Where a drone's wing sweeps back, its main spar changes direction by 26° in plan, and the two plywood halves need joining so that bending passes from one to the other. Each half is 4 mm thick; their aft faces meet at the kink, which is the datum, and are free for at least 70 mm each way except for a 3 mm rib just inboard, which may be slotted. The skins leave 21 mm above and 11 mm below the chord plane. In a 4 g gust the joint sees 11.5 N m, bending the wing tip upward. There is one in each wing, so 300 a year, and left and right should share one part.

The bending acts in the upright plane, so a strip on edge is the stiff and simple answer. At 24 mm high and 3 mm thick its section modulus is 288 mm³, and 11.5 N m gives 40 MPa. Aluminium 5052-H32 yields at several times that and takes the 26° bend, here with an inside radius of 3 mm.

Each leg runs 60 mm along its spar. Glue over that face carries the moment at under 1 MPa. Two M3 screws per leg, 15 and 45 mm from the kink, clamp the joint while it cures and hold it if the glue starts to peel. Their holes lie at mid-height, where bending stress is lowest.

The strip is the same above and below its middle, so turned over it fits the other wing. Laser cutting makes outline and holes in one pass, and one bend finishes the shape.

CAD program (CadQuery, mm):

```python
"""Spar splice. About the kink, x outboard on the left wing and y aft; z = 0 is its mid-height, 5.5 above the chord plane. It passes through the rib just inboard, is glued and screwed to the aft faces of both spars, and serves both wings."""

import math
import cadquery as cq

OUTER_SPAR_SWEEP = 26
SPLICE_LEG = 60
SPLICE_H = 24
SPLICE_T = 3
SPLICE_BEND = 3
SPLICE_SCREWS = (15, 45)
SPLICE_HOLE = 3.4

SPLICE_LEAD = (SPLICE_BEND + SPLICE_T) * math.tan(math.radians(OUTER_SPAR_SWEEP / 2))


def on_swept_leg(along, aft):
    sweep = math.radians(OUTER_SPAR_SWEEP)
    return (
        along * math.cos(sweep) - aft * math.sin(sweep),
        along * math.sin(sweep) + aft * math.cos(sweep),
    )


splice = (
    cq.Workplane("XY")
    .moveTo(-SPLICE_LEG, 0)
    .lineTo(-SPLICE_LEAD, 0)
    .tangentArcPoint(on_swept_leg(SPLICE_LEAD, 0), relative=False)
    .lineTo(*on_swept_leg(SPLICE_LEG, 0))
    .lineTo(*on_swept_leg(SPLICE_LEG, SPLICE_T))
    .lineTo(*on_swept_leg(SPLICE_LEAD, SPLICE_T))
    .tangentArcPoint((-SPLICE_LEAD, SPLICE_T), relative=False)
    .lineTo(-SPLICE_LEG, SPLICE_T)
    .close()
    .extrude(SPLICE_H / 2, both=True)
)

for way, turn in ((-1, 0), (1, OUTER_SPAR_SWEEP)):
    holes = (
        cq.Workplane("XZ")
        .pushPoints([(way * s, 0) for s in SPLICE_SCREWS])
        .circle(SPLICE_HOLE / 2)
        .extrude(1.5 * SPLICE_T, both=True)
        .rotate((0, 0, 0), (0, 0, 1), turn)
    )
    splice = splice.cut(holes)

result = splice
```
